Joins a robot joint's reducer to the clamp of the next link. Datum: the reducer's output face, z = 0; mm.
- Output: 70 across, eight M4 threads on a 61 circle, the first at 0°. Their screw heads are 4 high.
- The fixed link round the output and its seal end at z = -4.
- Inside the output a rubber seal turns with the motor. Its lip runs on the hub's back face, about 30 across, and keeps the reducer's grease in.
- Clamp: bore 48, from z = 11 to 44.5. Its own screw heads stand 4 proud toward the reducer on an 83 circle.
- A 4 dowel on that 83 circle, at 222.5°, sets the angle.
- Two M6 pinch screws cross at z = 25 and 38, their axes 26.2 from the joint's axis. Even when loose, they must keep the clamp from sliding off.
- A cable tube is bonded in at the reducer end, 17.8 across there, and widens to 22 inside the clamp.
- The surrounding link has a 93 bore.
- Peak torque 113 Nm, peak tilting moment 170 Nm.
- 400 a year; links may be removed for service.

A 6 mm disc bolts to the reducer, and a long spigot enters the clamp. A skirt, 3 mm deep and 70.04 mm in bore, centres the disc on the output. It ends 1 mm short of the fixed link. The disc's back is left flat and turned to Ra 0.8 for the seal's lip.

The spigot is 47.96 mm across and slides into the clamp. At its root a 52 mm shoulder, 5 mm high, stops the clamp at z = 11 and leaves 1 mm over both sets of screw heads.

The M6 screws reach 0.8 mm into the spigot's outline. Two grooves, 5 mm wide and 45.8 mm across the floor, let them pass. A loose clamp then catches on the groove's wall.

Inside, a 30 mm pocket clears the cable tube, whose end is bonded in an 18 mm bore. At the grooves 170 Nm gives 170,000 / 7,695 = 22 MPa. 7075 is chosen for its hard surface under the clamp and repeated removal.

The rim is 90.9 mm across, which clears the link and has room for the reamed dowel hole. All diameters are turned, then the holes are drilled.

The model, in CadQuery:

```python
"""Roll hub."""

import math
import cadquery as cq

DOWEL_ANGLE = 222.5
DOWEL = 4
CROSS_SLIT = (0.5, 2.5)
PINCH_BITE = 0.8
CAP_HEAD = {2: 3.8, 3: 5.5, 4: 7, 5: 8.5, 6: 10, 8: 13}


class Size:
    """One size of arm joint. z runs from the reducer's back face toward the output; the motor lies behind it
    The hub is bolted on the reducer and the clamp is bolted in the next link, both along the axis. The clamp slides on the hub's spigot up to a shoulder,
    a dowel clocks hub, clamp and link, and two pinch screws draw it shut. They pass through grooves in the spigot, so that a loose clamp can't come off."""

    def __init__(self, output, output_screws, tube, hub, clamp, clamp_screws, pinch):
        self.output = output  # reducer's output: diameter, height, bore
        self.output_screws = output_screws  # circle, thread, length, count
        self.tube = tube
        self.hub = hub  # diameter, thickness, lip
        self.clamp = clamp  # bore, outside, flange's diameter and thickness
        self.clamp_screws = clamp_screws  # circle, thread, length
        self.pinch = pinch  # thread, length, head's seat from the slit

    seam = property(lambda s: s.output[1] - s.hub[2])
    hub_front = property(lambda s: s.output[1] + s.hub[1])
    clamp_z = property(lambda s: s.hub_front + s.clamp_screws[1] + 1)
    clamp_seat = property(lambda s: s.clamp_z + s.clamp[3])
    pinch_pitch = property(lambda s: CAP_HEAD[s.pinch[0]] + 3)
    pinch_z = property(lambda s: [s.clamp_seat + CROSS_SLIT[1] + k * s.pinch_pitch for k in (0.5, 1.5)])
    clamp_end = property(lambda s: s.pinch_z[1] + s.pinch_pitch / 2)


ROLL = Size((70, 27, 50), (61, 4, 12, 8), 14, (91, 6, 3), (48, 73, 93, 5), (83, 4, 12), (6, 35, 19))
CLEARANCE = {2: 2.4, 2.5: 2.7, 3: 3.4, 4: 4.5, 5: 5.5, 6: 6.6, 8: 9, 10: 11}
PILOT_PLAY = 0.04
LINK_PLAY = 0.12


def polar(r, angle):
    return (r * math.cos(math.radians(angle)), r * math.sin(math.radians(angle)))


def broken(points):
    """A closed outline in which a point (r, z, c) becomes a chamfer of c."""
    out = []
    for k, p in enumerate(points):
        near = (points[k - 1], points[(k + 1) % len(points)])
        out += [tuple(p[i] + (q[i] - p[i]) * p[2] / math.dist(p[:2], q[:2]) for i in (0, 1)) for q in near] if len(p) > 2 else [p]
    return out


def hub_profile(s):
    rim, pilot, bore = (s.hub[0] - LINK_PLAY) / 2, (s.output[0] + PILOT_PLAY) / 2, s.tube / 2 + 2
    spigot, pocket, tip = (s.clamp[0] - PILOT_PLAY) / 2, s.clamp[0] / 2 - 9, s.clamp_end - 0.5
    return [(bore, s.output[1], 0.5), (pilot, s.output[1]), (pilot, s.seam, 0.5), (rim, s.seam, 0.3), (rim, s.hub_front, 0.8), (spigot + 2, s.hub_front),
            (spigot + 2, s.clamp_z), (spigot, s.clamp_z), (spigot, tip, 1), (pocket, tip, 1), (pocket, s.hub_front), (bore, s.hub_front, 0.5)]


def hub_grooves(s):
    """Diameter, from and to of the grooves that the pinch screws pass through."""
    half = s.pinch[0] / 4 + 1
    return [(s.clamp[0] - 2 * PINCH_BITE - 0.6, z - half, z + half) for z in s.pinch_z]


s = ROLL

piece = cq.Workplane("XZ").polyline(broken(hub_profile(s))).close().revolve(360, (0, 0, 0), (0, 1, 0))

for d, low, high in hub_grooves(s):
    groove = cq.Workplane("XY", origin=(0, 0, low)).circle((s.clamp[0] + 1) / 2).circle(d / 2).extrude(high - low)
    piece = piece.cut(groove)

across, thread, _, count = s.output_screws
screw_holes = (
    cq.Workplane("XY", origin=(0, 0, s.hub_front))
    .polarArray(across / 2, 0, 360, count)
    .circle(CLEARANCE[thread] / 2)
    .extrude(-(s.hub[1] + 1))
)
dowel_hole = (
    cq.Workplane("XY", origin=(0, 0, s.hub_front))
    .pushPoints([polar(s.clamp_screws[0] / 2, DOWEL_ANGLE)])
    .circle((DOWEL + 0.02) / 2)
    .extrude(-(s.hub[1] + s.hub[2] + 1))
)

result = piece.cut(screw_holes).cut(dowel_hole)
```
